- Gives a mower's grey wheel cap an orange horseshoe, seen through an opening in the cap.
- Sits between the wheel's flat face and the cap, which leave 2 mm between them, or 2.25 mm when the cap has moved out by the play of its hooks. The cap's recess is 132.4 mm across.
- The opening's outer edge has a radius of 59 mm; a tongue of the cap, 80 mm wide and hollow behind, fills its middle.
- Three snap hooks of the cap, 10 mm wide, pass through to the wheel at a radius of about 58.5 to 61 mm, at 15, 165 and 270 degrees.
- The wheel's hub, 18 mm across, and a retaining ring stand up in the centre.
- No load. Sun, mud and hosing down; it must not turn or rattle.
- 60,000 a year.

A horseshoe cut to shape would be floppy and would need its own fixing. A whole disc behind the cap shows the same colour through the opening and is simply trapped, so that's what I make. It also saves painting or a second shot of plastic in the cap.

The disc is 2 mm thick, to fill the gap, and 131.6 mm across, so it has 0.4 mm all round in the cap's recess. Three slots, 11 mm wide, let the hooks through. They leave 0.5 mm on each side of a hook, and keep the disc from turning. Their inner edges lie at a radius of 58.3 mm, to pass the hooks' barbs, so each slot shows as a dark nick, about 1 mm deep, at the opening's edge. A 30 mm hole clears the hub and its ring.

A plain disc would rattle: nothing would press on it, and the play of the cap's hooks would leave it up to 0.25 mm along the axle, besides the 0.4 mm all round. So its back has three pips, 0.5 mm high and 4 mm across, spaced evenly at a radius of 20 mm, which stand on the wheel's face. The cap is hollow there, so the disc can bend over them. With the cap out by all its play they still keep the disc pressed by 0.5 - 0.25 = 0.25 mm. I reckon that as 2 N or more, against the disc's weight of 0.3 N, so friction holds it sideways too.

Moulded ASA holds its orange in the sun. The part is flat but for its pips and has no undercuts, so the mould is a plain two-plate one with a gate on the rim, where the cap hides the mark.

CAD program (FreeCAD, mm):

```python
"""Wheel accent. The orange disc that shows through the cap's horseshoe.
z runs outward along the axle, and the wheel's flat face lies at z = 37."""

import math
import FreeCAD as App
import Part
from FreeCAD import Vector

DRAFT = 1.0
DISC_Z = 37
CAP_R = 68
SHOE_R = 59
SHOE_Z = 39
HOOKS = (270, 165, 15)
HOOK_W = 10
BARB = 0.7
PIPS = (270, 150, 30)  # they stand on the wheel's face, and bend the disc against the cap
PIP_R, PIP_D, PIP_HIGH = 20, 4, 0.5


def tan(degrees):
    return math.tan(math.radians(degrees))


def post(x, y, z0, z1, d, draft=0.0):
    """An upright round, d across at z0, that narrows toward z1 by the draft."""
    base, axis = Vector(x, y, z0), Vector(0, 0, z1 - z0)
    high = abs(z1 - z0)
    if draft:
        return Part.makeCone(d / 2, d / 2 - high * tan(draft), high, base, axis)
    return Part.makeCylinder(d / 2, high, base, axis)


def pad(x0, x1, y0, y1, z0, z1, draft=DRAFT):
    """A block between those limits at z0, that narrows toward z1 by the draft."""
    less = abs(z1 - z0) * tan(draft)
    profiles = []
    for z, inset in ((z0, 0), (z1, less)):
        a, b = x0 + inset, x1 - inset
        c, d = y0 + inset, y1 - inset
        profiles.append(Part.makePolygon([Vector(a, c, z), Vector(b, c, z), Vector(b, d, z), Vector(a, d, z), Vector(a, c, z)]))
    return Part.makeLoft(profiles, True, True)


def hook_slots(z0, z1, inner):
    slot = pad(inner, SHOE_R + 3.4, -HOOK_W / 2 - 0.5, HOOK_W / 2 + 0.5, z0, z1, -DRAFT)
    return [slot.rotated(Vector(0, 0, 0), Vector(0, 0, 1), angle) for angle in HOOKS]


accent = post(0, 0, DISC_Z, SHOE_Z, 2 * CAP_R - 4.4)
accent = accent.cut([post(0, 0, DISC_Z, SHOE_Z, 30), *hook_slots(DISC_Z, SHOE_Z, SHOE_R - BARB)])
pip = post(PIP_R, 0, DISC_Z + 1, DISC_Z - PIP_HIGH, PIP_D, DRAFT)
accent = accent.fuse([pip.rotated(Vector(0, 0, 0), Vector(0, 0, 1), angle) for angle in PIPS])  # drawn as moulded, before the disc bends

result = accent.removeSplitter()
Part.show(result)
```
